Rain and draughts must be kept out round the right-hand door of an aircraft cabin, as seen from ahead. The doorway is 1,005 mm long and 940 mm high, with corners of 60 to 200 mm radius and a front edge that slopes back towards the top. The door overlaps it by 18 mm, narrowing to 13.4 mm along the top, where the doorway is cut level through the leaning skin. When shut, the door leaves a 3 mm gap to the cabin skin; both follow the same curve, upright below and leaning in by 8.5° above, through a 1,500 mm radius. The seal stays on the door, and one person closes it with a hand latch. Production takes 200 a year.

The gap is small and even, so a flat strip of soft closed-cell foam will fill it, and no moulded profile is needed. Open-cell foam, squeezed so little, would let water soak through. I make it 4.5 mm thick, and the shut door squeezes it to 3 mm, by a third. That presses it against the cabin skin while the force stays low enough for a hand latch.

The strip is one closed ring, cut flat from sheet, so there is no joint where water could enter. It is 6 mm wide and runs from 7 to 13 mm outside the doorway's edge. That keeps it off the edge people brush against, and 5 mm inside the door's rim. Along the top it comes closer to the doorway, from 2.4 to 8.4 mm, because the skin's lean adds 4.6 mm to the doorway's height along the slope. Its whole width still lands on the skin.

Foam this thin follows the 1,500 mm curve by itself when it is glued to the door, so it needs no forming.

The part in OpenSCAD (millimetres):

```openscad
// Right door seal, unsqueezed, in its place on the shut door.
//
// x points outward from the cabin's middle, y to the tail, and z up from the ground.

$fn = 96;
eps = 0.01;

BELLY = 800;
HALF_WIDTH = 620;
WAIST = 1500;
TUMBLEHOME = 8.5;
WAIST_R = 1500;
PEAK = [-470, 2220];
DOORWAY = [[-640, 975, 60], [365, 975, 60], [365, 1915, 60], [-465, 1915, 90], [-640, 1480, 200]];
SEAL = 3;  // the gap of a shut door
FOAM = 4.5;  // the foam that it squeezes by a third
SEAL_EDGES = [7, 13];

function unit(v) = v / norm(v);

// A counterclockwise convex outline through points [u, v], with an arc
// of $fn / 3 steps where a point has a radius as its third number.
function path(points) = [
    for (k = [0 : len(points) - 1])
        let (
            n = len(points),
            p = points[k],
            b = [p[0], p[1]],
            before = points[(k + n - 1) % n],
            after = points[(k + 1) % n]
        )
        each len(p) < 3 ? [b] : arc(
            b,
            unit([before[0], before[1]] - b),
            unit([after[0], after[1]] - b),
            p[2]
        )
];

// The arc that rounds corner b, whose sides leave it along u and v.
function arc(b, u, v, r) =
    let (
        half = acos(u * v) / 2,
        centre = b + unit(u + v) * r / sin(half),
        start = atan2(u[0], -u[1]),
        turn = 180 - 2 * half,
        steps = ceil($fn / 3)
    )
    [for (i = [0 : steps])
        let (a = start + turn * i / steps)
        centre + r * [cos(a), sin(a)]];

function side_x(z) = HALF_WIDTH - max(z - WAIST, 0) * tan(TUMBLEHOME);

TOP = PEAK[1] + 50;
FRONT_VIEW = [
    [0, BELLY],
    [HALF_WIDTH, BELLY],
    [HALF_WIDTH, WAIST, WAIST_R],
    [side_x(TOP), TOP],
    [0, TOP]
];
FAR = 3000;

// A sheet that follows the cabin's side, so far outside it.
module skin(out, thickness) {
    rotate([90, 0, 0])
        linear_extrude(height = 2 * FAR, center = true)
            difference() {
                offset(delta = out + thickness) polygon(path(FRONT_VIEW));
                offset(delta = out) polygon(path(FRONT_VIEW));
            }
}

// Tilts about the waist line by a share of the tumblehome.
module lean(share) {
    translate([HALF_WIDTH, 0, WAIST])
        rotate([0, -share * TUMBLEHOME, 0])
            translate([0, 0, -WAIST])
                children();
}

// The seal's outline in side view, as a prism across the cabin's side.
module seal_ring() {
    rotate([90, 0, 90])
        linear_extrude(height = 200, center = true)
            difference() {
                offset(delta = SEAL_EDGES[1]) polygon(path(DOORWAY));
                offset(delta = SEAL_EDGES[0]) polygon(path(DOORWAY));
            }
}

module right_door_seal() {
    intersection() {
        skin(SEAL - FOAM, FOAM);
        union() {
            // upright, below the mitre
            intersection() {
                lean(0) seal_ring();
                lean(0.5)
                    translate([-FAR, -FAR, WAIST - 2 * FAR + eps])
                        cube(2 * FAR);
            }
            // leaning, above the mitre
            intersection() {
                lean(1) seal_ring();
                lean(0.5)
                    translate([-FAR, -FAR, WAIST])
                        cube(2 * FAR);
            }
        }
    }
}

right_door_seal();
```
